An air piston closes a robot's gripper, and a spring brings it back. Datum: the piston's rear face, in the open position.

- It runs in a 25 mm bore that ends 54 mm ahead of the datum. The rod goes on through an 8 mm hole.
- The seal is a 21 × 2 mm O-ring.
- The spring, 16 mm outside and 12.8 mm inside, fills the last 38 mm of the bore. It pulls back with up to 74 N.
- The stroke must end positively at 8 mm.
- A crosshead seats 80 mm ahead of the datum, with an M5 thread 10 mm deep. It must be tightened with the piston already in its bore.
- A ring magnet, 20 × 5 mm, goes in the rear, for a switch outside.
- Air up to 8 bar, greased; 300 a year.

At 8 bar the piston pushes with 0.8 × 491 = 393 N. The crosshead sits against the rod's 7.95 mm end face, so this push bypasses the thread. Besides their tightening, the M5 stud and its 3.8 mm neck carry only the spring's 74 N, or about 7 MPa.

A 12 mm boss ends the stroke. It reaches 46 mm, so it meets the bore's end after 8 mm, and it fits inside the spring with 0.4 mm each side.

The head is 24.9 mm across and 16 mm long. Its groove is 21.45 mm in diameter, which squeezes the 2 mm cord by about 11 %. The magnet's pocket is 7 mm deep and ends 3 mm behind the groove. The magnet lies 2 mm below the rear face, so air can reach the seated piston.

A slot across the rear takes a key while the crosshead is tightened.

It is turned in one piece from 303, which cuts well, resists damp air and does not shunt the magnet.

The part in CadQuery (millimetres):

```python
"""Gripper piston."""

import cadquery as cq

GRIP_BORE = 25
GRIP_L = 85
GRIP_ROOM = 60
SPIGOT_L = 6
PISTON_L, PISTON_ROD, PISTON_BOSS, GRIP_STROKE = 16, 8, 12, 8  # the boss ends the stroke
SEAL_AT = 11.3
SEAL_GROOVE = 21.45
MAGNET_D = 20
MAGNET_SEAT = 7
SPRING_FITTED = GRIP_ROOM - SPIGOT_L - PISTON_L  # 56 N open, 74 N shut
CROSSHEAD_Y = GRIP_L + 1


def piston_blank():
    r, rod, end = GRIP_BORE / 2 - 0.05, PISTON_ROD / 2 - 0.025, CROSSHEAD_Y - SPIGOT_L
    groove, hub, stop = SEAL_GROOVE / 2, PISTON_BOSS / 2, PISTON_L + SPRING_FITTED - GRIP_STROKE
    # groove for an O-ring 21 x 2
    half_section = [
        (0, 0), (r - 0.5, 0), (r, 0.5),
        (r, SEAL_AT - 1.3), (groove, SEAL_AT - 1.3), (groove, SEAL_AT + 1.3), (r, SEAL_AT + 1.3),
        (r, PISTON_L - 0.5), (r - 0.5, PISTON_L), (hub, PISTON_L),
        (hub, stop - 0.5), (hub - 0.5, stop), (rod, stop),
        (rod, end - 0.3), (rod - 0.3, end), (1.9, end),
        (1.9, end + 2), (2.5, end + 2), (2.5, end + 7.5), (2, end + 8), (0, end + 8),
    ]
    return cq.Workplane("XZ").polyline(half_section).close().revolve(360, (0, 0, 0), (0, 1, 0))


piston = (
    piston_blank()
    .copyWorkplane(cq.Workplane("XY"))
    .circle((MAGNET_D + 0.2) / 2)
    .cutBlind(MAGNET_SEAT)  # also lets the air reach the seated piston
    .copyWorkplane(cq.Workplane("XY"))
    .rect(4, 2 * GRIP_BORE)
    .cutBlind(1.5)  # a key holds it here while the crosshead is tightened
)

result = piston
```
